A child looking through the windows of a toy truck's cab should see a dashboard and bench, and from outside a grille with headlamps; one piece is to provide all of them and hold up the window. It stands on a steel deck at z = 22.5 above the floor, 0.91 mm thick, with two 2.5 mm holes 8.5 mm ahead of the front axle and 9 mm either side of the centre line. The cab's inner walls are 24.5 mm from the centre line at the deck and 22.7 mm at z = 38.5, where the window's 1.2 mm rim lands with its outer face 0.25 mm inside them; the nose has an opening 36.5 mm wide up to z = 32.25, about 30 mm ahead of the axle. The roof presses the stack down lightly, and the yearly need is 200,000.

It carries almost no load, so I choose impact polystyrene, moulded in cream so it needs no paint. The wall is 1.2 mm, except in the door panels, which their draft thickens to 1.65 mm at the footwell's floor, and the piece is cored out from below, which lets a plain two-plate tool make it.

Two 2.4 mm pegs, 1.5 mm long, locate it in the deck. The top forms a ledge at z = 38.5, and a lip rises 1.2 mm inside the window's rim with 0.1 mm of play, so the window cannot slide. The footwell and bench are sunk between two door panels, with the seat at z = 32.

The grille block is 36 mm wide at its foot, which leaves 0.25 mm each side in the nose opening. Its front leans back 14 degrees. Nine upright bars, 1.2 mm wide at 2.4 mm pitch, and two headlamps all release along the same pull.

The part in CadQuery (millimetres):

```python
"""Interior."""

from math import cos, radians, tan
import cadquery as cq

SKIN = 0.61
WALL = 1.2
PLAY = 0.25
SLIP = 0.1  # play of pegs, lips and tabs in their seats
VESTIGE = 0.5  # the most that a trimmed gate stands proud
DECK_Z = 22.5
NOSE_Z = 25
SILL_Z = 40.5
ROOF_Z = 57.5
NOSE_X, NOSE_LEAN, SCREEN_LEAN, BOW = -24.5, 19.5, 21, 1.3  # NOSE_X and BACK_X: at the sill
BACK_X, BACK_LEAN, BACK_TOP_LEAN = 14.8, 4.5, 12
CAB_ROWS = [(13, 25.3), (NOSE_Z, 25), (27.5, 24.3), (35.5, 24), (36.7, 23.5), (SILL_Z, 23.2), (ROOF_Z, 21.9)]  # height, half width
CORNER_R = 3
RECESS_Y, RECESS_X, RECESS_RUN = 22.2, (-8.7, 5.8), (-2, 5, -2)  # RECESS_RUN: front, back and lower ramp, per mm of depth
GRILLE_HALF, GRILLE_Z, GRILLE_X, GRILLE_LEAN = 18, 32, -30, 14
BARS, BAR_PITCH, LAMP_Y, LAMP_W = 9, 2.4, 14, 5
LEDGE_Z, LIP_H, SEAT_Z, FOOTWELL_X, SEAT_BACK_X = 38.5, 1.2, 32, (-13, -4), 6.5
PEG_X, PEG_Y, PEG_D, PEG_L = -8.5, 9, 2.4, 1.5  # under the interior, in holes of the deck


def slope(angle):
    return tan(radians(angle))


def nose_x(z):
    return NOSE_X + (z - SILL_Z) * slope(NOSE_LEAN if z < SILL_Z else SCREEN_LEAN)


def back_x(z):
    return BACK_X - (max(z, NOSE_Z) - SILL_Z) * slope(BACK_LEAN if z < SILL_Z else BACK_TOP_LEAN)


def box_corners(u0, u1, v0, v1, r=0):
    return [(u0, v0, r), (u1, v0, r), (u1, v1, r), (u0, v1, r)]


def outline(corners, grow=0):
    """A sketch through corners (u, v) or (u, v, radius), grown outward."""
    wire = cq.Wire.makePolygon([cq.Vector(c[0], c[1], 0) for c in corners], close=True)
    for u, v, r in (c for c in corners if c[2:] and c[2]):
        corner = min(wire.Vertices(), key=lambda p: (p.Center() - cq.Vector(u, v, 0)).Length)
        wire = wire.fillet2D(r, [corner])
    if grow:
        wire = wire.offset2D(grow)[0]
    return cq.Sketch().face(wire)


def hull(rows, inset, corner_r):
    """The cab's bowed, leaning body through rows of (height, half width), with nose and back set in."""
    plans = []
    for z, half in rows:
        front, back = nose_x(z) + inset / cos(radians(SCREEN_LEAN)), back_x(z) - inset
        plan = (
            cq.Sketch()
            .arc((front + BOW, half), (front, 0.0), (front + BOW, -half))
            .segment((back, -half))
            .segment((back, half))
            .close()
            .assemble()
            .vertices()
            .fillet(corner_r)
        )
        plans.append(plan.moved(cq.Location(cq.Vector(0, 0, z))))
    return cq.Workplane("XY").placeSketch(*plans).loft(ruled=True)


def recesses(inset):
    """The two side windows' recesses. Their ramps run along the draw, and fade out toward the roof."""
    floor = cq.Plane((0, inset - RECESS_Y, SILL_Z), (1, 0, 0), (0, -1, slope(1)))
    sections = []
    for depth in (0, 1.5):
        front, back, foot = (edge + run * depth for edge, run in zip((*RECESS_X, 0.5), RECESS_RUN))
        section = outline(box_corners(front, back, foot, 22, 1 + depth))
        sections.append(section.moved(cq.Location(cq.Vector(0, 0, depth))))
    return cq.Workplane(floor).placeSketch(*sections).loft().mirror("XZ", union=True)


def cab_half(z):
    """Half the cab's width at a height."""
    (z0, y0), (z1, y1) = next(pair for pair in zip(CAB_ROWS, CAB_ROWS[1:]) if z <= pair[1][0])
    return y0 + (y1 - y0) * (z - z0) / (z1 - z0)


def glazing(heights, inset):
    """A body that follows the cab's inside through these heights, set in from the window's outer face."""
    under = SKIN + PLAY + inset
    body = hull([(z, cab_half(z) - under) for z in heights], under, CORNER_R - inset).cut(recesses(under))
    flat = cq.Plane((back_x(LEDGE_Z) - SKIN - SLIP - VESTIGE - inset, 0, LEDGE_Z), (0, 1, 0), (1, 0, slope(1)))  # below the rear pane: room for the gate
    return body.cut(cq.Workplane(flat).rect(100, 100).extrude(20))


PEGS = [(PEG_X, -PEG_Y), (PEG_X, PEG_Y)]


def grille_x(z):
    return GRILLE_X + (z - DECK_Z) * slope(GRILLE_LEAN)


def interior_form(inset):
    """Outside (0) or hollow (WALL) of the dashboard, bench and grille, which stand on the deck."""
    half, top = cab_half(LEDGE_Z) - SKIN - PLAY, LEDGE_Z - inset
    rows = [(z, half - inset + (LEDGE_Z - z) * slope(1)) for z in (DECK_Z, top)]
    (dash, knee), floor = FOOTWELL_X, DECK_Z + WALL
    well = [(dash - 1, LEDGE_Z + 2), (dash, floor, 0.6), (knee, floor, 0.6), (knee + 0.7, SEAT_Z, 2), (SEAT_BACK_X, SEAT_Z, 1), (SEAT_BACK_X + 2, LEDGE_Z + 2)]

    body = hull(rows, SKIN + PLAY + inset, CORNER_R - inset)
    body = body.union(glazing((top, top + LIP_H), WALL + SLIP + inset))  # dashboard and shelf rise into the window and locate it

    block = [  # the grille's block
        cq.Sketch()
        .rect(8, 2 * (GRILLE_HALF - inset - (z - DECK_Z) * slope(1)))
        .moved(cq.Location(cq.Vector(grille_x(z) + inset + 4, 0, z)))
        for z in (DECK_Z, GRILLE_Z - inset)
    ]
    body = body.union(cq.Workplane("XY").placeSketch(*block).loft())

    # footwell and bench
    cut = cq.Workplane("XZ", origin=(0, half + 1, 0)).placeSketch(outline(well, inset)).extrude(2 * (half + 1))
    if not inset:  # between the two door panels
        doors = [(half - WALL - 0.2, floor - 1), (half - WALL, LEDGE_Z + 2)]
        doors += [(-y, z) for y, z in doors[::-1]]
        cut = cut.intersect(cq.Workplane("YZ", origin=(-30, 0, 0)).polyline(doors).close().extrude(60))
    return body.cut(cut)


interior = interior_form(0).cut(interior_form(WALL))

top = GRILLE_Z - 0.5
bar = [(grille_x(z) + out, z) for z, out in ((DECK_Z, -0.5), (DECK_Z, 0.3), (top, 0.3), (top, -0.5))]
grille_bar = cq.Workplane("XZ", origin=(0, WALL / 2, 0)).polyline(bar).close().extrude(WALL)
for i in range(BARS):
    interior = interior.union(grille_bar.translate((0, (i - (BARS - 1) / 2) * BAR_PITCH, 0)))

lamp = [(grille_x(z) + out, z) for z, out in ((DECK_Z + 3, 0), (top - 1, 0.3), (top - 1, -0.4))]
headlamp = cq.Workplane("XZ", origin=(0, LAMP_W / 2, 0)).polyline(lamp).close().extrude(LAMP_W)
for y in (-LAMP_Y, LAMP_Y):  # headlamps
    interior = interior.union(headlamp.translate((0, y, 0)))

under_deck = cq.Plane((0, 0, DECK_Z), (1, 0, 0), (0, 0, -1))
interior = interior.union(cq.Workplane(under_deck).pushPoints(PEGS).circle(PEG_D / 2).extrude(PEG_L, taper=1))

result = interior
```
